Please design the piece that joins three others at a corner of a model car's frame, one in each direction.

Work from the centre of a 15 mm cube, which is all the room the grid gives, apart from the stud. On the top face, in the middle, a stud enters a neighbour's groove: 4.1 mm round core centred 2.3 mm deep, 3 mm mouth, flat floor at 2.8 mm. Two adjoining side faces each receive a neighbour's stud or tongue, 2.7 mm high and 4.18 mm wide at most, on the face's vertical centre line. Tongues are up to 13.2 mm long, come in from below and must stop flush with the bottom.

The hardest case is the steering servo's holder, held between two of these blocks, which pushes sideways on one tongue with 15 N. Pupils assemble it by hand, left and right, from one stock of 30,000 a year.

Only three faces of the cube do any work, so I keep three walls and leave the rest open. That saves plastic and avoids a solid 15 mm lump that would sink as it cools. It is injection moulded in PA6, which is tough enough for groove lips that are sprung open again and again. Slides form the hollow and the grooves.

The two side walls are 3.6 mm thick. A flat-floored groove 2.8 mm deep leaves 0.8 mm behind it. The top is 1.8 mm thick and closes both grooves, so a 13.2 mm tongue from below stops there, flush with the bottom face. The stud stands on this top and is square, so it enters a groove either way.

Both grooves are alike and their walls meet at one corner, so the same block, turned round, serves the other side of the car. A window 11 mm tall opens the inside of one wall into its groove, beside that corner.

The model, in CadQuery:

```python
"""Corner block. Three walls of a cube: a stud on top, and a groove in the walls toward -x and +y."""

import cadquery as cq

GRID = 15
HALF = GRID / 2
EDGE = 0.25  # broken edges
GROOVE_D = 4.1  # takes the system's 4 mm axles; grooves are parallel, so that studs grip all along
GROOVE_SINK = 2.3
GROOVE_MOUTH = 3
FLAT_GROOVE = 2.8
GRIP = 0.08  # interference of studs; groove cores and stud cavities are fitted to 0.03 on the first shots
STUD_D = GROOVE_D + GRIP
STUD_NECK = 2.9
STUD_H = 2.7
CORNER_WALL, CORNER_LID, CORNER_WINDOW = 3.6, 1.8, (2.8, 11)


def place(at, z, x):
    return cq.Plane(origin=at, xDir=x, normal=z).location


def groove(length):
    """The room of a flat groove along x, in a piece that lies above z = 0."""
    section = (
        cq.Sketch()
        .push([(0, GROOVE_SINK)])
        .circle(GROOVE_D / 2)
        .reset()
        .push([(0, GROOVE_SINK / 2)])
        .rect(GROOVE_MOUTH, GROOVE_SINK)
        .reset()
        .rect(GRID, 2 * FLAT_GROOVE, mode="i")
        .clean()
    )
    return cq.Workplane("YZ").placeSketch(section).extrude(length / 2, both=True)


def stud():
    """The square stud, which slides into a groove either way."""
    section = (
        cq.Sketch()
        .push([(0, GROOVE_SINK)])
        .circle(STUD_D / 2)
        .reset()
        .push([(0, GROOVE_SINK / 2)])
        .rect(STUD_NECK, GROOVE_SINK)
        .reset()
        .rect(GRID, 2 * STUD_H, mode="i")
        .clean()
        .reset()
        .vertices(">Y")
        .chamfer(0.3)
        .reset()
    )
    across = cq.Workplane("XZ").placeSketch(section).extrude(HALF, both=True)
    return cq.Workplane("YZ").placeSketch(section).extrude(HALF, both=True).intersect(across)


block = (
    cq.Workplane("XY")
    .box(GRID, GRID, GRID)
    .cut(cq.Workplane("XY").box(GRID, GRID, GRID).translate((CORNER_WALL, -CORNER_WALL, -CORNER_LID)))
)

# all edges on the outside of the cube; the three inner corners stay sharp
block = (
    block.edges()
    .filter(lambda e: max(abs(c) for c in e.Center().toTuple()) > HALF - 0.01)
    .chamfer(EDGE)
)

room = groove(GRID).val()
block = block.cut(cq.Workplane(obj=room.moved(place((-HALF, 0, -CORNER_LID), (1, 0, 0), (0, 0, 1)))))
block = block.cut(cq.Workplane(obj=room.moved(place((0, HALF, -CORNER_LID), (0, -1, 0), (0, 0, 1)))))

window = (
    cq.Workplane("XY")
    .box(CORNER_WALL, *CORNER_WINDOW, centered=False)
    .translate(
        (
            GROOVE_SINK - HALF,
            HALF - CORNER_WALL - CORNER_WINDOW[0],
            HALF - CORNER_LID - CORNER_WINDOW[1],
        )
    )
)

result = block.cut(window).union(stud().translate((0, 0, HALF)))
```
